A small toothed belt in a joint drive goes on slack and has to be tightened afterwards. A ball bearing, 10 bore, 19 outside and 5 wide, will run on the belt's back. Design what carries it.

All you have to fix to is one M3 thread in the floor of a round pocket, 24 mm across and centred on that thread. Measured up from the floor, the belt runs from 1.4 to 7.4 mm, and a cover closes the space at 10.5 mm. The bearing should sit at mid-belt.

The fitter must be able to shift the bearing's axis by at least 3 mm toward the belt and lock it there, working from above with the cover off. At peak the belt presses on the bearing with about 50 N. The drive is closed and dry. Four drives a device make 200 pieces a year.

With a single thread and little room, turning is the simplest way to move the bearing. The piece is a 10 mm journal with its 3.4 mm screw hole 1.8 mm off centre. Half a turn moves the bearing by 3.6 mm. The bearing then sweeps a circle of 22.6 mm, which clears the 24 mm pocket by 0.7 mm all round.

It is turned in stainless 303, which cuts cleanly and needs no plating on the bearing's seat.

A second hole, 2 mm wide, takes a pin with which the fitter turns the piece against the belt while he tightens the screw. Both holes leave 1.5 mm of wall. The belt's 50 N at 1.8 mm gives only 0.09 Nm, which the clamped faces hold by friction.

A collar, 12.5 mm across and 1 mm thick, keeps the bearing from climbing off. Below the bearing the journal runs on plain for 1.9 mm to the floor, so the journal is turned to k6 and the bearing pressed on, up against the collar. The whole is 7.9 mm high, so a low screw head fits under the cover.

The part in CadQuery (millimetres):

```python
"""Idler eccentric. Turned about its screw by a pin in the small hole, it tightens the belt.

The pocket's floor is at z = 40.5; x = y = 0 is the journal's axis, and the screw stands at x = 1.8.
"""

import cadquery as cq

CLEAR = {2: 2.4, 2.5: 2.9, 3: 3.4, 4: 4.5, 5: 5.5, 6: 6.6, 8: 9}  # ISO 273, medium
JOURNAL = 10
BALL_W = 5
SHOULDER_D = 12.5
BELT_FLOOR = 40.5
IDLER_THROW = 1.8
IDLER_Z = 42.4
IDLER_COLLAR = 1
IDLER_KEY = 2

top = IDLER_Z + BALL_W + IDLER_COLLAR
eccentric = (
    cq.Workplane("XY", origin=(0, 0, BELT_FLOOR))
    .circle(JOURNAL / 2)
    .extrude(top - BELT_FLOOR)
    .faces("<Z")
    .edges()
    .chamfer(0.3)
)
shoulder = (
    cq.Workplane("XY", origin=(0, 0, top - IDLER_COLLAR))
    .circle(SHOULDER_D / 2)
    .extrude(IDLER_COLLAR)
)
bores = (
    cq.Workplane("XY", origin=(0, 0, BELT_FLOOR))
    .moveTo(IDLER_THROW, 0)
    .circle(CLEAR[3] / 2)
    .moveTo(-JOURNAL / 4, 0)
    .circle(IDLER_KEY / 2)
    .extrude(top - BELT_FLOOR)
)

result = eccentric.union(shoulder).cut(bores)
```
